A rover's leg swings on a fixed axle under the body. This fitting joins the leg's tube to that axle. Dimensions start at the pivot axis.
- Two ball bearings, 20 × 32 × 7 mm, sit with their outer faces 42 mm apart. A spacer of Ø23 × 28 mm lies between their inner rings.
- The tube is Ø35 mm. Its axis crosses the pivot at a right angle, midway between the bearings, and its end lies 44 mm from the pivot.
- Two cables with 12 mm plugs come out of the tube and must leave toward the body, close to the pivot, so that they hardly move.
- The leg swings ±15°.
- Worst load: 195 N across the pivot, with 34 N m of twist about the tube's axis.
- The tube must never turn or pull out.
- Dusty ground; four a year.

Twist governs the bearings. They sit at the outer faces, 35 mm between centres, so 34 N m becomes about 970 N on each. Their seats are bored 7 mm deep from both flanks. The Ø28 bore between them leaves a 2 mm shoulder for each outer ring and clears the spacer.

The eye is milled from 6061-T6, 42 mm wide, with a nose of about 24 mm radius round the pivot. Toward the tube it tapers to 42 mm high.

The socket is Ø35.2 × 26 mm, which leaves 0.1 mm of glue all round and a 3.4 mm wall. A 4 mm cross hole halfway along it takes spring pins, so the tube is held even if the bond fails.

A Ø22 way leads from the socket into a 19 × 24 mm window. That passes a 12 mm plug and brings the cables out 22 to 41 mm from the pivot. The window runs through both flanks.

CAD program (CadQuery, mm):

```python
"""Leg eye. The pivot along z, the beam tube along +x; the cables leave by the window."""

import cadquery as cq

LEAD_IN = 0.5
GLUE_GAP = 0.2  # on the diameter of a bonded tube
BEARING = {"6804": (20, 32, 7), "6808": (40, 52, 7)}  # ISO 15 bore, outside, width
SEAT = {number: size[1] - 0.02 for number, size in BEARING.items()}  # N7 housing bores
TUBE_D = 35
SOCKET = 26
LEG_PIN = (4, 8)
FITTING_W = 42
EYE_R, EYE_L, EYE_WINDOW_X, EYE_WAY_D = 24, 70, 32, 22
RING_CLEAR = 28

EYE_PIN = (EYE_L - SOCKET / 2, 0, 0)

outside, width = SEAT["6804"], BEARING["6804"][2]

eye = (
    cq.Workplane("XY")
    .polyline([
        (-EYE_R, -EYE_R),
        (EYE_R, -EYE_R),
        (EYE_L, -FITTING_W / 2),
        (EYE_L, FITTING_W / 2),
        (EYE_R, EYE_R),
        (-EYE_R, EYE_R),
    ])
    .close()
    .extrude(FITTING_W / 2, both=True)
    .edges("|Z").edges("<X").fillet(EYE_R - 0.5)
)

# bearing seats, each with a lead-in
for side in (">Z", "<Z"):
    eye = (
        eye.faces(side).workplane(origin=(0, 0, 0))
        .cboreHole(RING_CLEAR, outside, width)
        .faces(side).edges("%CIRCLE").edges(cq.selectors.RadiusNthSelector(0))
        .chamfer(LEAD_IN)
    )

# tube socket with a lead-in, and the cable way behind it
eye = (
    eye.faces(">X").workplane(origin=(0, 0, 0))
    .cboreHole(EYE_WAY_D, TUBE_D + GLUE_GAP, SOCKET, depth=SOCKET + 8)
    .faces(">X").edges("%CIRCLE").chamfer(LEAD_IN)
)

window = (
    cq.Workplane("XY")
    .center(EYE_WINDOW_X - 0.5, 0)
    .rect(19, 24)
    .extrude(FITTING_W, both=True)
    .edges("|Z").fillet(5.5)
)
eye = eye.cut(window)

# Through both walls of the socket
eye = eye.faces(">Z").workplane(origin=EYE_PIN).hole(LEG_PIN[0])

result = eye
```
